- Carries one eye of a toy robot over the top of its drink-can body. It should wobble as the toy walks, and a child should be able to bend it to a new pose.
- Datum: centre of the wire's seat on the body, which faces forward.
- Eye's seat: centre 35 mm forward, 0.6 outward, 25 up. The eye looks 49° inward from straight ahead and 9° up, and the seat is on its back.
- Each seat is a 4.6 mm round recess with a 2.2 mm screw in the middle, a 4.2 mm head and a 1.6 mm slot for the wire. The body's slot points up. The eye's slot points back, inward and down in the ratio 0.51 : 0.58 : 0.63.
- The can's rim is 57.5 mm across and its top is 4.7 up. Its axis is 36.4 forward and 17 inward.
- Eye: 2 g.
- 150,000 a year.

Two wishes pull apart: the wire must hold 2 g still at rest, yet bend in a child's fingers. Soft C10C steel of 0.8 mm does both. The eye hangs about 40 mm forward, so the moment is 0.02 × 40 = 0.8 N mm and the stress 0.8 / 0.05 = 16 MPa, far below yield.

A straight stalk would be stiff. About three turns of coil, some 7 mm across, add length between the seats, and with it the wobble.

Each end is a loop of 290°, 2.5 mm inside and 4.1 outside. It passes the 2.2 mm screw, lies in the 4.6 mm recess and is held under the head. Its neck leaves through the slot, which stops the loop turning as the screw is tightened.

The coil rises from the body's seat outside the can's rim, then curves forward above it to the eye. The wire is nickel plated.

CAD program (build123d, mm):

```python
"""Right eye wire, in the chassis's coordinates: the origin is on the can's axis at its base, x points rearward, y outward to this eye's side, z up.

The brief's datum is at (36.4, 17, 110.3), in the middle of the wire's thickness.
"""

import math
from build123d import *

SPINE_X, PLATE = 40, 1.5
SOCKET_H = 3.2  # height of the boss that carries the wire's seat on the body
TOP_V = 110.3
EYE_U = 17
EYE_BOSS_H = 5.6
WIRE_D, LOOP_R, LOOP_ANGLE, COIL_R, WIRE_BEND_R = 0.8, 1.65, 290, 3.3, 3.3
EYES = {"Left": (-1, (18.5, -26, 141.5), (54, 10), 0, 20),
        "Right": (1, (-3.5, 12, 136.5), (49, 9), -40, 135)}
COILS = {"Left": ([(40, -21, 114.5), (44, -20, 128), (37, -19.5, 137.5)], 125, 14, range(1, 15)),
         "Right": ([(28.5, 21.5, 111.5), (37, 28.5, 130.5), (8.5, 14.5, 134.5)], 100, 16, range(3, 16))}


def tan(degrees):
    return math.tan(math.radians(degrees))


def eye_plane(name):
    """The face of an eye plate on the chassis: z is its gaze, x points to the right as one meets it."""
    _, centre, (turn, lift), _, _ = EYES[name]
    return Plane(Pos(centre) * Rot(0, 0, turn - 90) * Rot(90 - lift, 0, 0))


def eye_plate_place(name):
    return eye_plane(name).location * Rot(0, 0, EYES[name][3] - 90)


def wire_loop(seat):
    """A wire's loop about the seat's origin as arcs through three points, from its tip to its neck on +y."""
    neck = 2 * LOOP_R * math.sin(math.radians(60))
    on = lambda x, y, angle: seat.from_local_coords((x + LOOP_R * math.cos(math.radians(angle)), y + LOOP_R * math.sin(math.radians(angle)), 0))
    halves = [[on(0, 0, 60 - LOOP_ANGLE * k / 4) for k in quarters] for quarters in ((4, 3, 2), (2, 1, 0))]
    return halves + [[on(LOOP_R, neck, angle) for angle in (240, 210, 180)]]


def eye_wire_path(name):
    """The centre line of an eye wire on the chassis: straights as two points, arcs as three."""
    lower = Plane.YZ.offset(SPINE_X - SOCKET_H - WIRE_D / 2).shift_origin((SPINE_X - SOCKET_H - WIRE_D / 2, EYES[name][0] * EYE_U, TOP_V))
    upper = Plane(eye_plate_place(name)).offset(-PLATE - EYE_BOSS_H - WIRE_D / 2)
    controls, start, quarters, wound = COILS[name]
    corners = [lower.from_local_coords((0, 5.8, 0))]
    for k in wound:
        t = k / quarters
        a, b, c = map(Vector, controls)
        heading = (b - a) * (1 - t) + (c - b) * t
        across = Plane(a * (1 - t) ** 2 + b * 2 * t * (1 - t) + c * t * t, Vector(0, 1, 0).cross(heading), heading)
        corners.append(across.from_local_coords(Vector(COIL_R * math.sqrt(2), 0, 0).rotate(Axis.Z, start - 90 * k)))
    corners.append(upper.from_local_coords((0, 7, 0)))
    first, last = wire_loop(lower), [arc[::-1] for arc in reversed(wire_loop(upper))]
    points = [first[-1][-1], *corners, last[0][0]]
    path = list(first)
    for k, (before, corner, after) in enumerate(zip(points, points[1:], points[2:])):
        back, on = (before - corner).normalized(), (after - corner).normalized()
        half = back.get_angle(on) / 2
        room = min((before - corner).length * (0.75 if k == 0 else 0.48), (after - corner).length * (0.75 if k == len(corners) - 1 else 0.48))
        radius = math.floor(10 * min(WIRE_BEND_R, room * tan(half))) / 10
        leg, bulge = radius / tan(half), radius / math.sin(math.radians(half)) - radius
        path.append([path[-1][-1], corner + back * leg])
        path.append([corner + back * leg, corner + (back + on).normalized() * bulge, corner + on * leg])
    return path + [[path[-1][-1], last[0][0]]] + last


name = "Right"

with BuildPart() as wire:
    with BuildLine() as line:
        for points in eye_wire_path(name):
            Line(*points) if len(points) == 2 else ThreePointArc(*points)
    path = line.wire()
    with BuildSketch(Plane(path @ 0, z_dir=path % 0)):
        Circle(WIRE_D / 2)
    sweep(path=path)

result = wire.part
```
